One upright M6 bolt holds down the rear of a drone's wing. Design the piece that receives it and passes its pull into two plywood beams.

Datum: the bolt's axis, at the underside of the spacer that the wing stands on.

- The piece's top must meet that spacer at the datum.
- Beams: 4 mm thick, inner faces 28 mm to each side. Their ends run from 8 mm behind the axis to 8 mm ahead of it, and from 4 to 20 mm below the datum. Behind that the beams step down and form a shoulder.
- A camera container begins 9 mm ahead of the axis.
- Pull of the bolt in a 4 g gust: 300 N upward.
- The thread must survive repeated rigging.
- 40 a year.

The bolt pulls midway between two beams, so the piece is a short bridge. It is printed in PA12, which gives square-cornered slots for the beam ends in one piece.

The block is 16 mm long, 72 mm wide and 26 mm deep. It slides onto both beams up to their shoulders and ends 1 mm short of the container. Each slot has 0.1 mm of play for glue. Nearly 6 mm of nylon lies under the beams, where the upward pull bears.

Half the load, 150 N, acts 30 mm from the bolt: 4.5 N m. Through the bolt's hole the section has about 900 mm³, which gives 5 MPa, little for this nylon. The hole is for a knurled metal M6 insert, because a thread in the nylon itself would wear with every rigging. It is 8 mm wide, because a hole of 7 mm would be 1 mm too narrow for the usual insert of this size. Nearly 4 mm of nylon is left before and behind it.

The part in build123d (millimetres):

```python
"""Wing nut block. x points forward and z up; the brief's datum lies at x = 47, y = 0, z = -14."""

from functools import cache
from build123d import *

LEFT, RIGHT = 1, -1
PLAY = 0.1  # all round a tenon in its slot
WING_BOLT_X = 47
WING_FOOT = -12
SHIM = 2
FRAME = 4
WING_BEAM_Y, WING_BEAM_Z, NUT_BLOCK, BEAM_NOSE_Z = 28, (-44, -18), (39, 55, 36, -40), -34  # the block: from x, to x, half width, underside


def block(x0, x1, y0, y1, z0, z1):
    (x0, x1), (y0, y1), (z0, z1) = sorted((x0, x1)), sorted((y0, y1)), sorted((z0, z1))
    return Solid.make_box(x1 - x0, y1 - y0, z1 - z0, Plane(origin=(x0, y0, z0)))


def rod(a, b, d, d_end=None):
    """A cylinder or cone from a to b."""
    run = Vector(b) - Vector(a)
    at = Plane(origin=a, z_dir=run)
    return Solid.make_cone(d / 2, d_end / 2, run.length, at) if d_end else Solid.make_cylinder(d / 2, run.length, at)


def cut(*solids):
    add(solids, mode=Mode.SUBTRACT)


@cache
def make_wing_nut_block():
    """Slides onto the noses of the two wing beams, up to their shoulders; the wing bolt goes into it."""
    (rear, front, half, under), top = NUT_BLOCK, WING_FOOT - SHIM
    with BuildPart() as part:
        add(block(rear + 0.05, front, -half, half, under, top))
        cut(*[block(rear, front + 1, side * (WING_BEAM_Y - PLAY), side * (WING_BEAM_Y + FRAME + PLAY), BEAM_NOSE_Z - PLAY, WING_BEAM_Z[1] + PLAY) for side in (LEFT, RIGHT)])
        cut(rod((WING_BOLT_X, 0, top + 1), (WING_BOLT_X, 0, top - 40), 8))  # for a knurled M6 insert
    return part.part


result = make_wing_nut_block()
```
